A toy rover's nose tilts up about an axle at y 0, and this left frame, 50,000 a year, carries the nose's track; it should be light, since the body barely outweighs the nose. In mm from the floor under that axle (x sideways, y rearward, z up), a sprocket with a 7.45 mm bore turns at y −54, z 16.5, from x 41.3, with a second wheel outside it whose hub ends at x 71.5, and then a cover with a 5.5 mm square socket and a screw; 13 mm idlers with 6.65 mm bores turn at (y, z) = (−35, 34), (−126.5, 25.5) and (−106, 10), from x 41.3 to 54.3, kept by caps with barbed 3 mm pins. The load deck, which rises 3.5° rearward, brings a 4 mm pin at (−59.3, 28.7), by which a link at x 34.6 to 37.5 lifts the nose, a tongue 9.5 long and 4.8 high at (−123.4, 25.4), and a flat wing at (−67.8, 27), both screwed from below.

Weight decides this piece. It is one ABS moulding: a 1.5 mm back plate inside the track, with a hollow block between the wheels whose inner walls are only 1.1 mm.

The sprocket and the outer wheel share a 7.2 mm post, cored from behind. Its end is a 5.4 mm square with rounded corners, which keys the cover and takes its screw. Three 6.4 mm posts carry the idlers and end 0.3 mm beyond them, so the caps never clamp the rollers. Each post has a stepped hole: the caps' barbs catch behind the step, where a tube from the back can close them again.

On the inner face a lug closes round the deck's tongue, a boss takes its pin and a shelf lies under its wing. Two screws from below then tie frame and deck together. Their holes run across the mould's pull, so a single slide forms both.

CAD program (build123d, mm):

```python
"""Left front frame, drawn on its side: the solid's x, y and z are the rover's y, z and x, the last counted from the rover's middle out to the left. Names such as FRAME_X and AXLE_Z keep the rover's letters."""

import functools
import math
from build123d import *

RIB = 1.1
DRAFT = 1
FINE_DRAFT = 0.6  # ribs, posts and bores
LEAD_IN = 0.3
SNAP_PIN = 3
SNAP_BARB = 0.4
SNAP_PLAY = 0.1
PILOT = 2.1
SMALL_CLEAR = 2.5
WELL_FLOOR = 1.6
AXLE_Z = 16.5
SPAN = 54
TILT = (0, AXLE_Z)
FRONT = (-SPAN, AXLE_Z)
FRONT_IDLERS = [(-35, 34), (-126.5, 25.5), (-106, 10)]
SPROCKET_R, SPROCKET_TEETH, SPROCKET_W = 13, 13, 15
HUB_D = 9.2
IDLER_R = 6.5
IDLER_POST = 6.4
CAP_SEAT = 8.4
TRACK_PITCH_LINE = 1
TRACK_STRETCH = 0.3  # a track is moulded this far inside its wheels, 1.9 short, and is drawn so; fitted, it pulls with about 2 N
TRACK_BOW = 200  # radius to which a free upper run springs up
LANE = 48.8
WHEEL_X = LANE - SPROCKET_W / 2
FRAME_X = (39.3, 40.8, 56)  # back, face of the back plate, face of the rim
FRAME_RIM, FRAME_PANEL = 1.2, 1.2
FRONT_WALL = 1.1
FRONT_BLOCK = [(-124, 30), (-122.5, 17.5), (-106, 7), (-70, 7), (-70, 30.4), (-43.5, 33.1), (-43.5, 38.2)]
FRONT_POCKET = (-86, -76, 11, 24.5)
AXLE_POST, AXLE_END, AXLE_KEY = 7.2, 5.4, 6.3
AXLE_SHOULDER, AXLE_TOP = 71.8, 77.4
IDLER_TOP = 54.6


def polar(centre, radius, angle):
    return centre[0] + radius * math.cos(math.radians(angle)), centre[1] + radius * math.sin(math.radians(angle))


def heading(a, b):
    return math.degrees(math.atan2(b[1] - a[1], b[0] - a[0]))


def carried(origin, angle, point):
    """Where a point of a piece lies when the piece stands at origin, turned by angle."""
    return polar(polar(origin, point[0], angle), point[1], angle + 90)


POST_X = (34.6, 37.6)
DECK_AT = (-131.5, 30.5)
DECK_SLOPE = 3.5
DECK_SECTION = [(10, -3.8), (14.5, 0), (24.5, 0), (28.6, -5), (28.6, -7.4), (26.6, -7.4), (23, -2), (15.2, -2), (10.7, -5.8)]
DECK_EDGE, DECK_TONGUE, DECK_PIN_Y, DECK_PIN = -6.2, (3, 12.5), 72, 4
POST_FOOT = carried(DECK_AT, DECK_SLOPE, (DECK_PIN_Y, DECK_EDGE))
DECK_UNDER, TONGUE_Z = DECK_SECTION[4][1], (-8, -3.2)
NOSE_SCREW, DECK_SCREW = (33.3, sum(DECK_TONGUE) / 2), (31.4, 63.4)  # they tie each front frame to the deck from below
NOSE_SEAT, DECK_SEAT = -9.4, -9  # of their heads
NOSE_LUG_X = 29


def disc(d, *centres):
    with BuildSketch() as sketch:
        with Locations(*(centres or [(0, 0)])):
            Circle(d / 2)
    return sketch.sketch


def outline(*points, r=0):
    turns_left = sum(a[0] * b[1] - b[0] * a[1] for a, b in zip(points, points[1:] + points[:1])) > 0
    with BuildSketch() as sketch:
        Polygon(*(points if turns_left else points[::-1]), align=None)
        if r:
            fillet(sketch.vertices(), r)
    return sketch.sketch


def slab(x0, x1, y0, y1, r=0):
    return outline((x0, y0), (x1, y0), (x1, y1), (x0, y1), r=r)


def grown(shape, by):
    if not by:
        return shape
    with BuildSketch() as sketch:
        add(shape)
        offset(amount=by, kind=Kind.INTERSECTION)
    return sketch.sketch


def prism(sketch, start, end, draft=DRAFT, level=None):
    """The sketch drawn out from height start to end. It has its own size at level, and narrows toward end by the draft."""
    neutral = Plane((0, 0, start if level is None else level), z_dir=(0, 0, end - start))
    solids = [Solid.extrude(Pos(0, 0, start) * face, (0, 0, end - start)) for face in sketch.faces()]
    if draft:
        solids = [s.draft([f for f in s.faces() if abs(f.normal_at().Z) < 0.5], neutral, draft) for s in solids]
    return Part(solids)


def pad(*how, **more):
    add(prism(*how, **more))


def pocket(*how, **more):
    add(prism(*how, **more), mode=Mode.SUBTRACT)


def turned(*profile, at=(0, 0)):
    """A round body from its (radius, height) profile."""
    return Pos(*at) * Solid.revolve(Plane.XZ.location * outline(*profile).face(), 360, Axis.Z)


def bore(d, mouth, end, *centres):
    """Round holes with a lead-in at their mouths."""
    tip = math.copysign(LEAD_IN, end - mouth)
    add([turned((0, mouth), (d / 2 + LEAD_IN, mouth), (d / 2, mouth + tip), (d / 2, end), (0, end), at=c) for c in centres or [(0, 0)]], mode=Mode.SUBTRACT)


def pilot(d, mouth, end, *centres):
    """Drafted holes for tapping screws; they have their size where the thread grips."""
    pocket(disc(d, *centres), mouth, end, FINE_DRAFT, level=mouth + math.copysign(3, end - mouth))
    pocket(disc(d + 2 * LEAD_IN, *centres), mouth, mouth + math.copysign(LEAD_IN, end - mouth), 45)


def wraps(wheels):
    """For each (centre, radius) of a loop, taken anticlockwise: the angles at which the band runs on and off."""
    off = [heading(a, b) - math.degrees(math.acos((ra - rb) / math.dist(a, b))) for (a, ra), (b, rb) in zip(wheels, wheels[1:] + wheels[:1])]
    return [(c, r, off[k - 1], off[k - 1] + (off[k] - off[k - 1]) % 360) for k, (c, r) in enumerate(wheels)]


def hull(wheels, more=0):
    with BuildSketch() as sketch:
        with BuildLine():
            arcs = [CenterArc(c, r + more, on, off - on) for c, r, on, off in wraps(wheels)]
            for a, b in zip(arcs, arcs[1:] + arcs[:1]):
                Line(a @ 1, b @ 0)
        make_face()
    return sketch.sketch


class Loop:
    """The pitch line of a track as moulded. Its first wheel is a sprocket with a tooth at the angle given; the run after the wheel numbered bowed arches."""

    def __init__(self, sprockets, idlers, tooth, bowed=None):
        self.wheels = [(c, SPROCKET_R) for c in sprockets] + [(c, IDLER_R) for c in idlers]
        self.arcs = [(c, r - TRACK_STRETCH) for c, r in self.wheels]
        if bowed is not None:
            (a, r), (b, _) = self.arcs[bowed:bowed + 2]
            half = math.dist(a, b) / 2
            self.arcs.insert(bowed + 1, (carried(a, heading(a, b), (half, math.sqrt((TRACK_BOW - r + 0.05) ** 2 - half ** 2))), TRACK_BOW))
        arcs = wraps([(c, r + TRACK_PITCH_LINE) for c, r in self.arcs])
        self.runs, self.length = [], 0
        for (c, r, on, off), (c2, r2, on2, _) in zip(arcs, arcs[1:] + arcs[:1]):
            self.runs.append((self.length, c, r, on, off))
            self.length += r * math.radians(off - on) + math.dist(polar(c, r, off), polar(c2, r2, on2))
        r, on = arcs[0][1:3]
        self.links = round((self.length / math.tau + TRACK_STRETCH) * SPROCKET_TEETH / (r + TRACK_STRETCH))
        self.pitch = self.length / self.links
        self.first = r * math.radians((tooth - on) % (360 / SPROCKET_TEETH))

    def place(self, link):
        """The middle of a link's window on the inner face, with x pointing outward."""
        s = (self.first + link * self.pitch) % self.length
        start, c, r, on, off = [run for run in self.runs if run[0] <= s][-1]
        angle = min(on + math.degrees((s - start) / r), off)
        return Pos(carried(c, angle, (r - TRACK_PITCH_LINE, s - start - r * math.radians(angle - on)))) * Rot(0, 0, angle)

    def tooth(self, wheel):
        start, _, r, on, _ = next(run for run in self.runs if run[1] == self.wheels[wheel][0])
        return on + math.degrees((self.first - start) % self.pitch / r)


MIDDLE_LOOP = Loop([TILT, FRONT], [], 0, bowed=0)
FRONT_LOOP = Loop([FRONT], FRONT_IDLERS, MIDDLE_LOOP.tooth(1))


def frame(loop, block, arches, wall, recess=None, notch=None):
    """A back plate inside the track, a hollow block with a rim between the wheels, and a post for each idler."""
    back, plate, face = FRAME_X
    idlers = [c for c, r in loop.wheels if r == IDLER_R]

    def between_wheels(inset):
        return grown(outline(*block), -inset) - [disc(2 * (r + inset), c) for c, r in arches]

    with BuildPart() as body:
        pad(hull(loop.wheels, -0.5) - notch if notch else hull(loop.wheels, -0.5), back, plate)
        pad(between_wheels(0), plate, face, FINE_DRAFT)
        pocket(between_wheels(FRAME_RIM + 0.15), face, face - FRAME_PANEL, 0)
        room = prism(between_wheels(wall), back, face - FRAME_PANEL - wall, FINE_DRAFT, level=plate)
        add(room - recess if recess else room, mode=Mode.SUBTRACT)
        pad(disc(2 * IDLER_R - 1.2, *idlers), plate, WHEEL_X - 0.2, 0)
        pad(disc(IDLER_POST, *idlers), plate, IDLER_TOP, FINE_DRAFT, level=WHEEL_X)
    return body.part


def cap_seats(idlers):
    """Stepped holes through the posts: the caps' barbs catch behind the step, where a tube can release them.."""
    step = IDLER_TOP - CAP_SEAT
    pocket(disc(SNAP_PIN + SNAP_PLAY, *idlers), IDLER_TOP, step, FINE_DRAFT, level=step)
    pocket(disc(SNAP_PIN + 2 * SNAP_BARB + 0.2, *idlers), NOSE_LUG_X, step, FINE_DRAFT, level=step)


def axle_post(centre, end, top):
    """The hollow post on which the sprocket and the outer wheel run; its end takes the cover and a screw."""
    back, plate, _ = FRAME_X
    pad(disc(HUB_D + 0.4, centre), plate, WHEEL_X - 0.2, 0)
    pad(disc(AXLE_POST, centre), plate, AXLE_SHOULDER, FINE_DRAFT, level=WHEEL_X)
    pad(Pos(centre) * end, AXLE_SHOULDER, top, FINE_DRAFT)
    pocket(disc(AXLE_POST - 2.7, centre), back, top - 8.6, FINE_DRAFT)
    pilot(PILOT, top, top - 7.2, centre)


def keyed_end(more=0):
    half = (AXLE_END + more) / 2
    return disc(AXLE_KEY + more) & slab(-half, half, -half, half)


def deck_screw_holes(below):
    """Upright holes through the floor of a front frame's nose lug and through its shelf, drawn on so far below them."""
    spots = [(*carried(DECK_AT, DECK_SLOPE, (y, seat + WELL_FLOOR / 2)), x) for (x, y), seat in ((NOSE_SCREW, NOSE_SEAT), (DECK_SCREW, DECK_SEAT))]
    return [Plane(spot, z_dir=(0, 1, 0)).location * prism(disc(SMALL_CLEAR), -below, 1.1, 0) for spot in spots]


@functools.cache
def make_left_front_frame():
    back, plate, face = FRAME_X
    arches = [(FRONT, 15.4), (FRONT_IDLERS[1], 8.6), (FRONT_IDLERS[2], 9)]
    floor, on_deck = face - 5.5, Pos(DECK_AT) * Rot(0, 0, DECK_SLOPE)
    with BuildPart() as body:
        add(frame(FRONT_LOOP, FRONT_BLOCK, arches, FRONT_WALL, prism(grown(slab(*FRONT_POCKET), RIB + 0.1), face, floor - FRONT_WALL)))
        pocket(slab(*FRONT_POCKET), face, floor)
        for y in (-83.5, -79):  # clips in the pocket
            pad(slab(y - 0.6, y + 0.6, 20, 24.6), floor, face - FRAME_PANEL - 0.2, FINE_DRAFT)
        pad(slab(-78.6, -75.9, 10.9, 12.4), floor, floor + 3, FINE_DRAFT)
        pad(outline((-117.4, 25.5), (-70.8, 30.3), (-70.8, 31.4), (-117.4, 26.6)), face - FRAME_PANEL, face, 0)
        pad(slab(-71.35, -70.2, 30.4, 34.6) + slab(-76.1, -75, 30.4, 34.1), face - FRAME_PANEL, face, 0)  # square socket
        axle_post(FRONT, keyed_end(), AXLE_TOP - 0.1)
        pad(outline((-122, 30.5), (-67, 35.9), (-67, 37.1), (-122, 31.7)), back, back - 2)  # rail along the inner face
        pad(outline((-121, 15.6), (-108.5, 5.9), (-66, 5.9), (-66, 7.1), (-108.1, 7.1), (-120.3, 16.5)), back, back - 1.2, 0)
        y0, y1 = DECK_TONGUE
        pad(on_deck * slab(y0 - 3.6, y1 + 1.6, NOSE_SEAT, TONGUE_Z[1] + 1.4, r=2), back, NOSE_LUG_X, FINE_DRAFT, level=NOSE_SCREW[0])  # nose lug
        pocket(on_deck * slab(y0 - 0.2, y1 + 0.2, TONGUE_Z[0] - 0.04, TONGUE_Z[1] + 0.3), NOSE_LUG_X, back, FINE_DRAFT, level=NOSE_SCREW[0])
        x, y = DECK_SCREW
        pad(on_deck * slab(y - 3.2, y + 3.2, DECK_SEAT, DECK_UNDER), back, x - 2.8, FINE_DRAFT, level=x)  # shelf under the deck's wing
        add(deck_screw_holes(1.2), mode=Mode.SUBTRACT)
        pad(disc(DECK_PIN + 3, POST_FOOT), back, POST_X[1] + 0.3)
        bore(DECK_PIN + 0.1, POST_X[1] + 0.3, plate, POST_FOOT)
        cap_seats(FRONT_IDLERS)
    return body.part


result = make_left_front_frame()
```
